Under the dust-bag chamber of a robot's dock, a bracket has to reach forward from an upright frame and carry the hinge and the stops of the front door. From the middle of the hinge axis (x sideways, y back, z up), the frame's face is at y 189, with screw bosses at x ±141, z -8; the chamber is 274 mm wide, its floor starts at y 20, z 7 and rises 0.6 degrees backward; a cap 68 wide, which holds the door's 4 mm pins, is screwed on at x ±20, z 1.1, against a face at y 2.2. The open door lies level, and two lugs at x 53 to 78 reach 22 behind the hinge with their tops at z 4.3, each pressing up with 70 N when a hand leans on the door; a bay's rim lies 31 below the hinge, and 100,000 are needed a year.

The long reach calls for a box, not a plate. I mould a hollow one in ABS, as wide as the chamber, with 2 mm walls and its open side against the frame. It steps down forward to a beam 103 mm wide and then to a nose about as wide as the hinge cap, so it can be drawn straight forward.

Its top follows the chamber's floor, 0.5 mm below it. That matters for the door's stops, which are tongues 28 mm wide, 3.1 thick at the root and about 45 long. As plain cantilevers they would see 70 N x 42 mm, about 65 MPa, which is too much for ABS. Here the beam's side holds each of them along its inner edge, and where the free side bends up by half a millimetre it lies against the chamber, which takes the rest of the load.

Ribs on the beam's front stand below the nose. Two ears beside the box take the frame's screws.

CAD program (FreeCAD, mm):

```python
"""Cradle."""

import math
import FreeCAD as App
import Part
from FreeCAD import Vector

DRAFT = 0.6
WALL = 2
DOCK_WALL = 2.5
CLEAR = 3.2
SMALL_CLEAR = 2.5
SIDES = (1, -1)
HINGE_Y, HINGE_Z, HINGE_D, CAP_HALF = -141, 165, 4, 34
CAP_SCREWS = [(s * 20, HINGE_Z + 1.1) for s in SIDES]
DOOR_STOP = 4.3
DOOR_LUGS = (53, 78)
LUG_REACH = 22
CAP_BACK = HINGE_Y + HINGE_D / 2 + 0.2
FRAME_Y = 48
CHAMBER_HALF = 137
CRADLE_Z, CRADLE_FRONT = (140, 173.3), -80
CRADLE_SCREWS = [(s * (CHAMBER_HALF + 4), 157) for s in SIDES]


def tan(angle):
    return math.tan(math.radians(angle))


def rect(u0, u1, v0, v1, r=0, top_r=None):
    """An outline in x, z. Its upper corners can have their own radius."""
    (u0, u1), (v0, v1) = sorted((u0, u1)), sorted((v0, v1))
    return u0, u1, v0, v1, r, r if top_r is None else top_r


def about(u, v, wide, high, r=0):
    return rect(u - wide / 2, u + wide / 2, v - high / 2, v + high / 2, r)


def wire(outline, y, grow=0):
    u0, u1, v0, v1, r, top_r = outline
    u0, u1, v0, v1 = u0 - grow, u1 + grow, v0 - grow, v1 + grow
    spots = [Vector(u0, y, v0), Vector(u1, y, v0), Vector(u1, y, v1), Vector(u0, y, v1)]
    bends = []
    for k, radius in enumerate((r, r, top_r, top_r)):
        at = spots[k]
        a, b = (at - spots[k - 1]).normalize(), (spots[(k + 1) % 4] - at).normalize()
        if radius:
            radius = max(radius + grow, 0.2)
            bends.append((at - a * radius, at + (b - a) * (radius * (1 - math.sqrt(0.5))), at + b * radius))
        else:
            bends.append((at,))
    edges = []
    for k, bend in enumerate(bends):
        edges.append(Part.LineSegment(bends[k - 1][-1], bend[0]).toShape())
        if len(bend) == 3:
            edges.append(Part.Arc(*bend).toShape())
    return Part.Wire(edges)


def prism(outline, a, b, grow=0, draft=DRAFT):
    """The outline, from level a to level b along y, narrowing by the draft."""
    if draft:
        return Part.makeLoft([wire(outline, a, grow), wire(outline, b, grow - abs(b - a) * tan(draft))], True, True)
    return Part.Face(wire(outline, a, grow)).extrude(Vector(0, b - a, 0))


def rod(u, v, d, a, b):
    return Part.makeCylinder(d / 2, abs(b - a), Vector(u, min(a, b), v), Vector(0, 1, 0))


def rib(outline, foot, tip):
    """A rib or boss that has this outline at its tip."""
    return prism(outline, foot, tip, grow=abs(tip - foot) * tan(DRAFT))


def cradle_outline():
    low, top = CRADLE_Z
    return rect(-CHAMBER_HALF, CHAMBER_HALF, low, top, 12, 1.5)


def make_cradle():
    """Carries the door's hinge and stops. The middle of the hinge axis lies at x 0, y -141, z 165 here."""
    low, top = CRADLE_Z
    outline = cradle_outline()
    beam, nose = rect(-52, 52, low + 6, top - 1.4, 2), rect(-CAP_HALF, CAP_HALF, HINGE_Z - 5, top - 2, 1)

    # side ribs, with a sloping underside
    sides = [rib(rect(s * (CHAMBER_HALF - 3.8), s * (CHAMBER_HALF - 2.2), low + 13, top - 2.6), CRADLE_FRONT + 1, -118) for s in SIDES]
    above = Part.Face(Part.makePolygon([
        Vector(-150, CRADLE_FRONT + 10, low + 6 - 0.55 * 10),
        Vector(-150, CRADLE_FRONT - 50, low + 6 + 0.55 * 50),
        Vector(-150, CRADLE_FRONT - 50, top + 30),
        Vector(-150, CRADLE_FRONT + 10, top + 30),
        Vector(-150, CRADLE_FRONT + 10, low + 6 - 0.55 * 10),
    ])).extrude(Vector(300, 0, 0))

    cradle = prism(outline, FRAME_Y, CRADLE_FRONT)
    cradle = cradle.fuse([side.common(above) for side in sides])
    cradle = cradle.fuse(prism(beam, CRADLE_FRONT + 1, -128, grow=-0.4))
    cradle = cradle.fuse(prism(nose, -127, CAP_BACK, grow=-0.6))
    cradle = cradle.fuse([rib(o, -127, -135) for o in [rect(x - 0.8, x + 0.8, low + 8, HINGE_Z - 6) for x in range(-30, 31, 12)] + [rect(-40, 40, 153, 154.6)]])
    cradle = cradle.fuse([rib(rect(s * 43, s * 47, low + 8, HINGE_Z - 6, 1), -127, -139) for s in SIDES])
    cradle = cradle.fuse([prism(rect(s * 50, s * DOOR_LUGS[1], HINGE_Z + DOOR_STOP - 0.45, top - 1.35), CRADLE_FRONT + 1, HINGE_Y + LUG_REACH - 5) for s in SIDES])  # the door's stops, backed by the chamber's floor
    cradle = cradle.cut(prism(outline, FRAME_Y, CRADLE_FRONT + WALL, grow=-WALL))
    cradle = cradle.cut(prism(beam, CRADLE_FRONT + 3, -128 + WALL, grow=-0.4 - WALL))
    cradle = cradle.cut(prism(nose, -125, CAP_BACK + WALL, grow=-2.4))
    for s in SIDES:
        cradle = cradle.cut(prism(rect(s * 82, s * 114, low + 4, low + 18, 1), CRADLE_FRONT - 1, CRADLE_FRONT + 0.8))
    cradle = cradle.fuse([prism(about(*s, 10, 9, 3), FRAME_Y, FRAME_Y - DOCK_WALL, draft=0) for s in CRADLE_SCREWS])
    cradle = cradle.cut([rod(*s, CLEAR, FRAME_Y, FRAME_Y - 3) for s in CRADLE_SCREWS])
    cradle = cradle.cut([rod(*s, SMALL_CLEAR, CAP_BACK, CAP_BACK + WALL) for s in CAP_SCREWS])
    return cradle.removeSplitter()


result = make_cradle()
Part.show(result)
```
